On a short circuit, a magnet's plunger jumps up 3 mm. We need the piece that carries this blow to the latch and then to the contact arm.

Heights are from the plunger's top at rest, on its axis. The plunger has a hole 1.92 mm wide and 3 mm deep. A fixed steel core stands above it from 3 to 10.2 mm, with a 2.3 mm bore. A return spring, 2.3 mm inside, sits between plunger and core.

The latch's underside waits at 12.2 mm, from 1.1 to 4.1 mm to one side of the axis. The arm, 1.5 mm thick and central, waits at 13.9 mm. The latch has to be hit first, with 0.5 to 1 mm of free travel before it.

Arm and magnet are at different voltages once the contacts open, so the piece must insulate. It has to survive repeated blows and brief heat. 600,000 a year.

Insulation rules out a steel pin, so this is a glass-filled, flame-retardant PBT moulding, parted along its axis.

The shaft is 2 mm in diameter. It runs through spring and core with 0.15 mm of clearance all round, and four ribs on its foot press into the plunger's hole with 0.08 mm interference over 3 mm. A 0.2 mm chamfer starts it in the hole.

A plain 2 mm shaft is too tight for that hole, which squeezes it by 4%, past the yield of glass-filled PBT. With about 130 MPa on the hole's wall and a friction of 0.2, pushing it home takes some 450 N, or 140 MPa in the shaft, which would crush first. So the lowest 3.2 mm is 1.85 mm across, with four ribs 0.3 mm wide standing out to 2 mm, two on the parting line and two square to it. Only the ribs crush in the hole. At the same pressure and friction they take some 90 N, or 33 MPa in the foot; such squat ribs may bear twice the pressure, which still stays under 70 MPa. The foot is 0.2 mm longer than the hole is deep, so it lands on the hole's floor before the full shaft reaches the mouth.

The latch lies to one side of the axis and the arm on it, so a bare shaft would miss the latch. A head 5.5 mm across reaches 2.75 mm out and overlaps the latch by about 1.6 mm, while its middle meets the arm.

Overall length is 14.5 mm. That puts the head's top at 11.5 mm, 0.7 mm below the latch and 2.4 mm below the arm. The last 0.6 mm of the stroke knocks the arm. The head is 1.1 mm thick and clears the core by 0.2 mm at rest.

CAD program (CadQuery, mm):

```python
"""Striker. Insulating pin; its head throws the latch and then hits the arm's heel.

z = 0 is the shaft's foot, 3 mm below the plunger's top."""

import cadquery as cq

STRIKER_D = 2
STRIKER_L = 14.5
STRIKER_HEAD = (5.5, 1.1)
STRIKER_FOOT = (1.85, 3.2)  # between the ribs; 0.2 longer than the plunger's hole is deep
RIB_W = 0.3  # four ribs, as wide across as the shaft, crush in the hole


def make_pin(diameter, length):
    return (
        cq.Workplane("XY")
        .circle(diameter / 2)
        .extrude(length)
        .edges("%CIRCLE")
        .chamfer(diameter / 10)
    )


head = (
    cq.Workplane("XY", origin=(0, 0, STRIKER_L))
    .circle(STRIKER_HEAD[0] / 2)
    .extrude(-STRIKER_HEAD[1])
)

# What is cut away round the foot, between its ribs
gaps = (
    cq.Workplane("XY")
    .circle(STRIKER_D)
    .circle(STRIKER_FOOT[0] / 2)
    .extrude(STRIKER_FOOT[1])
    .cut(cq.Workplane("XY").rect(3 * STRIKER_D, RIB_W).extrude(STRIKER_FOOT[1]))
    .cut(cq.Workplane("XY").rect(RIB_W, 3 * STRIKER_D).extrude(STRIKER_FOOT[1]))
)

result = make_pin(STRIKER_D, STRIKER_L).cut(gaps).union(head)
```
